- A lifting carriage carries two cross rods on which its load slides sideways. This part holds the rods at one end; 200 a year.
- Datum: front face of the carriage's back plate, and top face of its lower bar. The upper bar's underside is 440 mm higher. Both bars reach 85 mm forward.
- Rods: 40 mm, ground, 50 mm ahead of the back plate, at heights 60 and 375 mm. They end flush with the outer faces, which are 560 mm apart, and are held there by 50 mm discs.
- A side-shift cylinder is screwed to the left-hand end with one M12, at height 300 mm, also 50 mm ahead. It pushes with up to 15 kN.
- Worst rod force: 11.5 kN, forward on the upper rod, rearward on the lower.
- The rods must be parallel and must come out for service.
- Outdoor use.

The space is a rectangle between two bars and a back plate, so the part is one: 85 x 440 mm, laser-cut from 20 mm S355 and welded round three sides. That closes the carriage into a stiff frame.

The rods decide the rest. Their seats are 40.2 mm, so a rod slides out endwise once its disc is off. Welding would pull two ready-made holes out of line, so they are bored after it, through both ends in one setting.

In front of each seat 14.9 mm of steel remains. The upper rod pulls on it with 11.5 kN: over two planes of 14.9 x 20 mm that is 19 MPa in shear. Bearing pressure is 11,500 / (40 × 20) = 14 MPa.

A 13.5 mm hole takes the cylinder's M12 screw. Both ends have it, so left and right are the same part, and on one side it stays empty.

The model, in OpenSCAD:

```openscad
// Carriage end, lying flat: x runs to the rear and y up.
//
// The back plate's front face is at x = 150, the lower bar's top face at y = 1390.
// The rod seats are drawn as bored after welding; the laser cuts them smaller.

$fn = 96;

HEAVY = 20;
CLEAR_12 = 13.5;
CARRIAGE_Z0 = 1370;
CARRIAGE_Z1 = 1850;
CARRIAGE_Y = 150;
CARRIAGE_FRONT_Y = 65;
ROD_D = 40;
ROD_Y = 100;
ROD_Z = [1450, 1765];
ROD_PLAY = 0.2;
SHIFT_Z = 1690;

// Round holes in the sketch at hand.
module holes(d, points) {
    for (p = points)
        translate(p) circle(d = d);
}

module carriage_end() {
    z0 = CARRIAGE_Z0 + HEAVY;
    z1 = CARRIAGE_Z1 - HEAVY;
    linear_extrude(HEAVY)
        difference() {
            translate([CARRIAGE_FRONT_Y, z0])
                square([CARRIAGE_Y - CARRIAGE_FRONT_Y, z1 - z0]);
            holes(ROD_D + ROD_PLAY, [for (z = ROD_Z) [ROD_Y, z]]);
            holes(CLEAR_12, [[ROD_Y, SHIFT_Z]]);
        }
}

carriage_end();
```
